- Dark wrap for the steel body of a small hobby motor; it also covers two slots in the wall.
- The body is a cylinder 35.6 mm across. Heights run from its rear rim.
- The first 1 mm is worked by a press during assembly and must stay free. The wall is straight up to 47.5 mm, but for four round dents that start at 45 mm, 60° either side of each window's centre line. They are 4.7 mm wide and 0.9 mm deep.
- Keep clear, on two opposite sides: a round-ended window, 16 mm across the body and 5.5 mm high, centred at 14.3 mm, and a 3.2 mm square opening centred at 38.6 mm.
- Cover: two slots at 29 to 34 mm, lying 14° to 25° either side of one window's centre line.
- The wrapped motor must enter a 36 mm bay.
- Warm wall, dust, handling.
- 200,000 a year, applied once and never removed.

Only 0.4 mm of diameter is left in the bay, so the wrap is self-adhesive PET film 0.12 mm thick. It brings the body to 35.84 mm. An overlapped seam would add another thickness on one side. The film therefore spans 359° and leaves a gap of about 0.3 mm, placed away from the windows.

It is cut flat on a steel-rule die and rolled on. The strip is 42 mm long, from 2 mm to 44 mm, and covers both slots. That leaves 1 mm free at each end for an error in placing. A strip that started at 1 mm would have no such room before it lapped the pressed rim. One that ran up to 45.8 mm would hang 0.8 mm over the four dents, with both corners of the seam over one of them, where handling can lift the film.

Hand-speed wrapping can't match openings exactly. The cut-outs are larger than the holes beneath: 0.8 mm on each long side of the window and all round the square, and 1.5 mm at the window's ends. A small error in placing then doesn't cover an air opening.

The model, in FreeCAD:

```python
"""Label."""

import FreeCAD as App
import Part
from FreeCAD import Vector

CAN_D = 35.6
CAN_R = CAN_D / 2
WINDOW_Z, WINDOW_W = 14.3, 5.5
SQUARE_Z, SQUARE = 38.6, 3.2
LABEL_T, LABEL_Z, LABEL_L, LABEL_MARGIN, LABEL_WINDOW_L = 0.12, 2, 42, 0.8, 19
LABEL_ARC, SEAM_AT = 359, 295


def side_openings(margin, length):
    """Window and square."""
    r = WINDOW_W / 2 + margin
    y = length / 2 - r
    a = Vector(-CAN_D, -y, WINDOW_Z - r)
    b = Vector(-CAN_D, y, WINDOW_Z - r)
    c = Vector(-CAN_D, y, WINDOW_Z + r)
    d = Vector(-CAN_D, -y, WINDOW_Z + r)
    outline = Part.Wire([
        Part.LineSegment(a, b).toShape(),
        Part.Arc(b, Vector(-CAN_D, length / 2, WINDOW_Z), c).toShape(),
        Part.LineSegment(c, d).toShape(),
        Part.Arc(d, Vector(-CAN_D, -length / 2, WINDOW_Z), a).toShape(),
    ])
    window = Part.Face(outline).extrude(Vector(2 * CAN_D, 0, 0))

    side = SQUARE + 2 * margin
    square = Part.makeBox(
        2 * CAN_D, side, side, Vector(-CAN_D, -side / 2, SQUARE_Z - side / 2)
    )
    long_edges = [e for e in square.Edges if e.BoundBox.XLength > CAN_D]
    square = square.makeFillet(0.5, long_edges)
    return window.fuse(square)


profile = Part.Face(Part.makePolygon([
    Vector(CAN_R, 0, LABEL_Z),
    Vector(CAN_R + LABEL_T, 0, LABEL_Z),
    Vector(CAN_R + LABEL_T, 0, LABEL_Z + LABEL_L),
    Vector(CAN_R, 0, LABEL_Z + LABEL_L),
    Vector(CAN_R, 0, LABEL_Z),
]))
label = profile.revolve(Vector(0, 0, 0), Vector(0, 0, 1), LABEL_ARC)
label.rotate(Vector(0, 0, 0), Vector(0, 0, 1), SEAM_AT - 180 - LABEL_ARC / 2)
label = label.cut(side_openings(LABEL_MARGIN, LABEL_WINDOW_L))

result = label
Part.show(result)
```
